Outer half of a toy robot's left shoe, which houses its drive. Datum: floor under the ankle, and seam plane; (ahead, height), "out" from the seam. Sizes in mm.

- Ankle pin: 3 dia, (0, 38.4), turns here; shin wall from 11.2 out, its hub 27 dia.
- Link pin: 3 × 12, (20, 42.4), centred 3 inward; fixed here. Its link is 1.5 thick.
- Gearbox: hangs by two eyes, bore 5, ±6.4 long, at (57.5, 15) and (-11.5, 17.5). The inner half's screws enter there, meeting 7.25 inward.
- Drive wheel: 26 dia, (38.5, 13), 14.8 to 19.8 out.
- Roller axle: 2 dia, (-12.5, 6), end 15.5 out; rollers to 12.2.
- Ballast: 20 × 18.4 × 5, height 25.8, centred.
- Sole plate: ±13.8 wide, ledges to 15.8 out, top 5.6.
- Instep guard: tabs hook under the roof at 37.2.
- Motor lead: two wires, 0.9 dia, leave upward behind the link at (11, 46), 1.5 out.
- Carries 5 N; metallic grey; 100,000 a year.

The gearbox has no screws of its own to the shoe, so the shoe's two screw bosses carry it. They cross the seam by 7.25 mm, pass through the eyes and meet the inner half. Small gussets stop the eyes 0.05 mm beyond their ends.

The half is moulded in ABS with 1.6 mm walls, drawn outward, then painted. It is about 25.8 mm wide at most, over the toe cap, which encloses the wheel. The bores for the screws end 8.75 mm out. If both screw bosses were solid from there to the shell, 5 mm thick on a 1.6 mm wall, they would leave sink marks in the painted flank. So that length of each is cored from the flank, 3 mm wide and in to 10.35 mm from the seam. This leaves 1 mm walls, a 1.6 mm floor behind the screw's bore, and two small open holes in the flank.

The ankle pin turns in a bore with 0.1 mm of play. That bore sits in a post that rises inside the shin, and the shoe is scooped to 28.4 mm round the shin's hub. The link pin is pressed into a boss that ends 0.2 mm from the link. The roller axle has a blind seat with 0.15 mm of play.

A walled pocket holds the outer end of the ballast, and a rib lies over the sole plate's ledge. So both are trapped when the halves close. Windows underneath and on top clear wheel, sole, guard tabs, link and motor lead. The raised toe cap and fine lines are styling.

CAD program (FreeCAD, mm):

```python
"""Foot outer left. x runs out from the seam, z up from the floor, and y back from the ankle: what lies ahead has a negative y."""

import math
import FreeCAD as App
import Part
from FreeCAD import Vector

WALL = 1.6
RIB = 1.0
FLANK = 3  # degrees that a shell's flanks lean in from the seam
DRAFT = 0.7  # degrees on bosses, ribs and bores
PLAY = 0.2
KNURLED = 0.02  # interference of a moulded hub on a knurl, which carries the load
RUN = 0.15  # play of a moulded journal or spigot
PIVOT_PLAY = 0.1
DEEP = 45  # a boss or rib this long is sure to reach the shell
PIN = 3
PIN_BOSS = 5.6
PANEL_LINE, ENGRAVED = 0.6, 0.35  # width and depth of the lines on the armour
SCREW_SIZE, SCREW_PILOT, SCREW_BOSS = 2.3, 1.85, 4.6
SPIGOT = 0.8  # a screw boss enters the other half this far
SHIN_X = 31.5
FOOT_X = 34.5
ANKLE_Z = 38.43  # soles flat in a stride
SHIN_LINK_FOOT = (-20, 4)  # on the foot, from the ankle
LINK_THICK = 1.5
LINK_PIN_LENGTH = 12
ANKLE_HUB = 27
ANKLE_HALF = 11
FOOT_ROWS = [(2.5, -62, 20.6, 22.2), (8, -65.8, 22.3, 25), (16, -66.5, 22.3, 25.2), (25, -63.6, 21.3, 23.8), (31, -57.8, 20.3, 21.8), (36, -49.6, 19, 19.3), (39, -43.6, 17.8, 17)]
FOOT_TOP = FOOT_ROWS[-1][0]
TOE_EDGE = [(-54.6, 38), (-52, 26.5, 7), (-47.5, 20.3, 5), (-35, 18, 6), (-27, 8.8, 3), (26, 8.8)]
TOE_CAP = [(-70, 38), *TOE_EDGE, (26, 4.6), (-70, 4.6)]
TOE_CAP_RISE = 0.6
FOOT_PANEL_LINE = [(-46, 28.3), (-34, 26.5, 3), (-25.8, 18.5, 3), (5, 18.5), (5, 17.5), (-26.2, 17.5, 4), (-34.5, 25.5, 2), (-46, 27.3)]
INSTEP_LINE = (-47.2, 32)  # across the instep at y, down to z
FOOT_POST_ROWS = [(34, -27, 9), (43, -26.5, 8.5), (47.5, -24.5, 5)]  # z, front, rear
FOOT_SCREWS = [(-57.5, 15), (11.5, 17.5)]
GUARD_WINDOW = (-39, -29.5, 6.9)  # from y, to y, half width
WHEEL = 26
WHEEL_WIDE = 5
WHEEL_X = 14.8
AXLE = (-38.5, WHEEL / 2)
SHAFT = 2
CASE_FLOOR = 6.4
COVER_TOP = 14.3
GEARBOX_EYE_HALF = CASE_FLOOR
FOOT_JOINT = GEARBOX_EYE_HALF + SPIGOT + 0.05
IDLER_SIZE, IDLER_WIDE, IDLER_X, IDLER_AXLE_LENGTH = 12, 4.6, 7.6, 31
IDLER = (12.5, IDLER_SIZE / 2)
SOLE_FRONT = -49
SOLE_REAR = 19
SOLE_HALF = 13.8
SOLE_LEDGE, SOLE_LEDGE_TOP = (-26, -18), 5.6
BALLAST = (-10, 10, 25.8, 30.8)


def tan(angle):
    return math.tan(math.radians(angle))


def limb_section(at, front, rear, high, nose, tail, crown=0.5, blend=2.0):
    """Half a limb from its front seam to its rear seam; nose and tail are its bevels (along, up)."""
    left, right = front + (high - nose[1]) * tan(FLANK), rear - (high - tail[1]) * tan(FLANK)
    a, b = left + nose[0], right - tail[0]
    return at, [(front, 0, 0), (left, high - nose[1], blend), (a, high - crown, blend), ((a + b) / 2, high, 0), (b, high - crown, blend), (right, high - tail[1], blend), (rear, 0, 0)]


def skin(rows, inset=0.0, creases=(), lean=(2, 2)):
    """A half body lofted through rows, standing on its seam plane; inset shrinks it by a wall.

    It is smooth but for the rows named in creases. Its ends lean in by lean degrees."""
    slope = {0: tan(lean[0]), len(rows) - 1: -tan(lean[1])}
    # the net's points are (z, y, x)
    net = [[Vector(at + slope.get(i, 0) * v, u, v) for u, v, _ in points] for i, (at, points) in enumerate(rows)]
    count, width = len(net), len(net[0])
    facing = {(i, j): (net[i + 1][j + 1] - net[i][j]).cross(net[i + 1][j] - net[i][j + 1]).normalize() for i in range(count - 1) for j in range(width - 1)}

    def sunk(i, j):
        normals = [tuple(facing[k, m]) for k in (i - 1, i) for m in (j - 1, j) if (k, m) in facing]
        end = inset if i == 0 else -inset
        move = [0.0, 0.0, 0.0]
        for _ in range(25):
            short = [inset - sum(a * b for a, b in zip(n, move)) for n in normals]
            move = [move[k] + sum(s * n[k] for s, n in zip(short, normals)) / len(normals) for k in range(3)]
            move[2] *= 0 < j < width - 1
            if i in slope:
                move[0] = end + slope[i] * move[2]
        return net[i][j] + Vector(*move)

    def curve(i):
        points = [sunk(i, j) for j in range(width)] if inset else net[i]
        poles = []
        for j, (point, (*_, blend)) in enumerate(zip(points, rows[i][1])):
            if blend:
                before, after = points[j - 1] - point, points[j + 1] - point
                back = min(max(blend - 0.5 * inset, 0.4 * blend), 0.4 * before.Length, 0.4 * after.Length)
                poles += [point + before.normalize() * back, point, point + after.normalize() * back]
            else:
                poles.append(point)
        knots = [float(k) for k in range(len(poles) - 2)]
        mults = [4] + [1] * (len(poles) - 4) + [4]
        spline = Part.BSplineCurve()
        spline.buildFromPolesMultsKnots([Vector(p.z, p.y, p.x) for p in poles], mults, knots, False, 3)
        return spline.toShape()

    curves, breaks = [curve(i) for i in range(count)], [0, *creases, count - 1]
    walls = []
    for a, b in zip(breaks, breaks[1:]):
        walls += Part.makeLoft([Part.Wire([c]) for c in curves[a : b + 1]], False, b == a + 1, False, 8).Faces
    chords = [Part.makeLine(c.Vertexes[0].Point, c.Vertexes[-1].Point) for c in (curves[0], curves[-1])]
    ends = [Part.Face(Part.Wire([c, chord])) for c, chord in zip((curves[0], curves[-1]), chords)]
    # each wall meets the seam plane in a front and a rear edge
    seams = [sorted((e for e in wall.Edges if abs(e.CenterOfMass.x) < 1e-4), key=lambda e: e.CenterOfMass.y) for wall in walls]
    fronts, rears = [s[0] for s in seams], [s[-1] for s in seams]
    seam = Part.Face(Part.Wire([chords[0], *rears, chords[1], *reversed(fronts)]))
    shell = Part.makeCompound([*walls, *ends, seam])
    shell.sewShape()
    solid = Part.makeSolid(shell.Shells[0])
    if not solid.isValid():
        solid.fix(1e-7, 1e-7, 1e-3)
    return solid


def ring(at, *steps):
    """A body of revolution along x with the closed profile steps (height along x, diameter)."""
    points = [Vector(h, at[0] + d / 2, at[1]) for h, d in steps]
    return Part.Face(Part.makePolygon(points + points[:1])).revolve(Vector(0, at[0], at[1]), Vector(1, 0, 0), 360)


def post(at, diameter, start, end, draft=0.0):
    """A round post of that diameter at start, which widens toward end by draft."""
    return ring(at, (start, 0), (start, diameter), (end, diameter + 2 * abs(end - start) * tan(draft)), (end, 0))


def outline(corners, height, grow=0.0):
    """A closed outline through corners (y, z) or (y, z, radius), moved outward by grow."""
    up = Vector(0, 0, 1)
    flat = [Vector(c[0], c[1], 0) for c in corners]
    turn = math.copysign(1, sum(p.cross(q).z for p, q in zip(flat, flat[1:] + flat[:1])))
    marks = []
    for k, corner in enumerate(corners):
        into, out = (flat[k] - flat[k - 1]).normalize(), (flat[(k + 1) % len(flat)] - flat[k]).normalize()
        point = flat[k] + (into + out).cross(up) * (turn * grow / (1 + into.dot(out)))
        if len(corner) > 2 and corner[2]:
            radius = max(corner[2] + grow * math.copysign(1, turn * into.cross(out).z), 0.1)
            half = into.getAngle(out) / 2
            back, inward = radius * math.tan(half), (out - into).normalize()
            marks.append([point - into * back, point + inward * (radius / math.cos(half) - radius), point + out * back])
        else:
            marks.append([point])
    marks = [[Vector(height, p.x, p.y) for p in mark] for mark in marks]
    edges = []
    for mark, following in zip(marks, marks[1:] + marks[:1]):
        if len(mark) == 3:
            edges.append(Part.Arc(*mark).toShape())
        if (following[0] - mark[-1]).Length > 1e-6:
            edges.append(Part.makeLine(mark[-1], following[0]))
    return Part.Wire(edges)


def slab(corners, start, end, draft=0.0, grow=0.0):
    """An outline extruded from start to end, widening by draft."""
    if not draft:
        return Part.Face(outline(corners, start, grow)).extrude(Vector(end - start, 0, 0))
    return Part.makeLoft([outline(corners, start, grow), outline(corners, end, grow + abs(end - start) * tan(draft))], True, True)


def oblong(a0, a1, b0, b1):
    return [(a0, b0), (a1, b0), (a1, b1), (a0, b1)]


def taper(length):
    """What a diameter gains by draft over that length."""
    return 2 * abs(length) * tan(DRAFT)


def rib(corners, tip=0.0):
    """A rib or pad that rises from the shell and ends at tip."""
    return slab(corners, tip, tip + DEEP, DRAFT)


def screw_boss(at, tip, length, cored):
    """A boss for a tapping screw, with a lead-in; it is cored only that deep."""
    bore = [(tip + 0.4, SCREW_PILOT), (tip + cored, SCREW_PILOT - 0.8 * taper(cored))]
    solid = [(tip + cored, 0), (tip + length, 0)]
    return ring(at, (tip, SCREW_SIZE + 0.1), *bore, *solid, (tip + length, SCREW_BOSS + taper(length)), (tip + 0.3, SCREW_BOSS), (tip, SCREW_BOSS - 0.6))


def pin_socket(at, tip, floor, pin=PIN, boss=PIN_BOSS, length=26, play=PIVOT_PLAY):
    """A boss with a blind seat for a steel pin, cored on behind the seat's floor; with a negative play the pin is pressed in."""
    seat = pin + play - 0.8 * taper(1.5)  # it has its size 1.5 mm off the floor
    mouth = seat + 0.8 * taper(floor - tip - 0.3)
    return ring(at, (tip, mouth + 0.6), (tip + 0.3, mouth), (floor, seat), (floor, 0.62 * pin), (tip + length, 0.62 * pin - 0.8 * taper(tip + length - floor)), (tip + length, boss + taper(length)), (tip, boss))


def leg_socket(at, tip, floor):
    """A leg's pins are pressed into its outer half by their knurled ends, and the inner half slips over them."""
    return pin_socket(at, tip, floor, play=-KNURLED)


def hollow(part, room, *fittings):
    """Shells the part by its room, and leaves bosses and ribs standing in it."""
    # both take in the space before the seam, so that bosses reach across it in one piece
    body = part.fuse(Part.makeBox(8, 120, 60, Vector(-8, -85, -5)))
    space = room.fuse(Part.makeBox(10, 140, 80, Vector(-10, -95, -15)))
    return body.cut(space.cut(list(fittings)))


def foot_skin(inset=0.0):
    rows = [(z, [(toe, 0, 0), (toe + 1.6, 0.58 * wide, 6), (toe + 11.5, wide, 9), (toe + 0.5 * (heel - toe), wide, 0), (heel - 14, 0.97 * wide, 8), (heel - 1.2, 0.68 * wide, 5), (heel, 0, 0)]) for z, toe, heel, wide in FOOT_ROWS]
    return skin(rows, inset, creases=(1,), lean=(1, 1))


def foot_scoop(inset=0.0):
    return post((0, ANKLE_Z), ANKLE_HUB + 1.4 + 2 * inset, ANKLE_HALF - inset, 30, 2)


def foot_form(inset=0.0):
    """The shoe, scooped out round the shin's hub, and the post that stands inside the shin."""
    ankle_post = skin([limb_section(z, front, rear, ANKLE_HALF - 0.1, (1.5, 1.2), (1.5, 1.2), 0, 1.2) for z, front, rear in FOOT_POST_ROWS], inset)
    return foot_skin(inset).cut(foot_scoop(inset)).fuse(ankle_post).removeSplitter()


def foot_openings():
    """Windows for the sole plate, the drive wheel, the instep guard, and the link and wires."""
    sole = slab(oblong(SOLE_FRONT - 0.1, SOLE_REAR + 0.1, -2, 4.6), SOLE_HALF + 0.1, -1, 1)
    wheel = slab(oblong(AXLE[0] - 11, AXLE[0] + 11, -2, 4.8), WHEEL_X + WHEEL_WIDE + 0.6, -1, 1)
    guard = slab(oblong(*GUARD_WINDOW[:2], FOOT_TOP - 2.2, FOOT_TOP + 2), GUARD_WINDOW[2], -1, 1)
    link = slab(oblong(-23.2, -3.5, 45.5, 52), 6, -1, 1)
    return [sole, wheel, guard, link]


def foot_half(*fittings):
    centre = SHIN_X - FOOT_X
    foot = foot_form()
    toe_groove = slab([(-70, 38), *TOE_EDGE[:-1], (-70, 8.8)], -1, 30, 1, 1.1)
    foot = foot.cut(toe_groove.cut(foot_skin(0.45)).cut(Part.makeBox(60, 110, 10, Vector(-30, -80, 0))))
    toe_cap = foot_skin(-TOE_CAP_RISE).cut(foot_skin(1)).common(slab(TOE_CAP, 30, 0, 1))
    foot = foot.fuse(toe_cap).removeSplitter()
    engraved = foot_skin(ENGRAVED)
    foot = foot.cut(slab(FOOT_PANEL_LINE, 18, 28).cut(engraved))
    foot = foot.cut(slab(oblong(INSTEP_LINE[0], INSTEP_LINE[0] + PANEL_LINE, INSTEP_LINE[1], FOOT_TOP), -1, 28, DRAFT).cut(engraved))
    bearing = ring((0, ANKLE_Z), (5, PIN + 0.25), (12, PIN + 0.05), (12, PIN_BOSS + 0.3), (5, PIN_BOSS))
    link = leg_socket((SHIN_LINK_FOOT[0], ANKLE_Z + SHIN_LINK_FOOT[1]), centre + LINK_THICK / 2 + PLAY, centre + LINK_PIN_LENGTH / 2 + PLAY)
    idler = pin_socket(IDLER, IDLER_X + IDLER_WIDE + PLAY, IDLER_AXLE_LENGTH / 2 + PLAY, SHAFT, 4.4, 12, RUN)
    groove = rib(oblong(*SOLE_LEDGE, SOLE_LEDGE_TOP + 0.15, SOLE_LEDGE_TOP + 0.15 + RIB), COVER_TOP + 0.2)
    pocket = slab(oblong(*BALLAST), 6, 28, DRAFT, 0.1 + RIB).cut(slab(oblong(*BALLAST), ANKLE_HALF - WALL + 0.1, 5, DRAFT, 0.03))
    foot = hollow(foot, foot_form(WALL), bearing, link, idler, groove, pocket, *fittings)
    return foot.cut([*foot_openings(), post((0, ANKLE_Z), PIN + PIVOT_PLAY, ANKLE_HALF - WALL - 0.5, 25)])


def make_foot_outer_left():
    """Its bosses pass through the gearbox's eyes, which rest on their gussets."""
    gussets = [rib(oblong(y - 0.6, y + 0.6, *sorted((z + way * 1.7, z + way * 3.4))), GEARBOX_EYE_HALF + 0.05) for y, z in FOOT_SCREWS for way in (1, -1)]
    bore = 16  # depth for the screw; beyond a floor each boss is cored from the flank, which would sink over a solid one
    foot = foot_half(*(screw_boss(at, -FOOT_JOINT, 34, bore) for at in FOOT_SCREWS), *gussets)
    foot = foot.cut([post(at, 3, bore - FOOT_JOINT + WALL, 30, DRAFT) for at in FOOT_SCREWS])
    return foot.removeSplitter()


result = make_foot_outer_left()
Part.show(result)
```
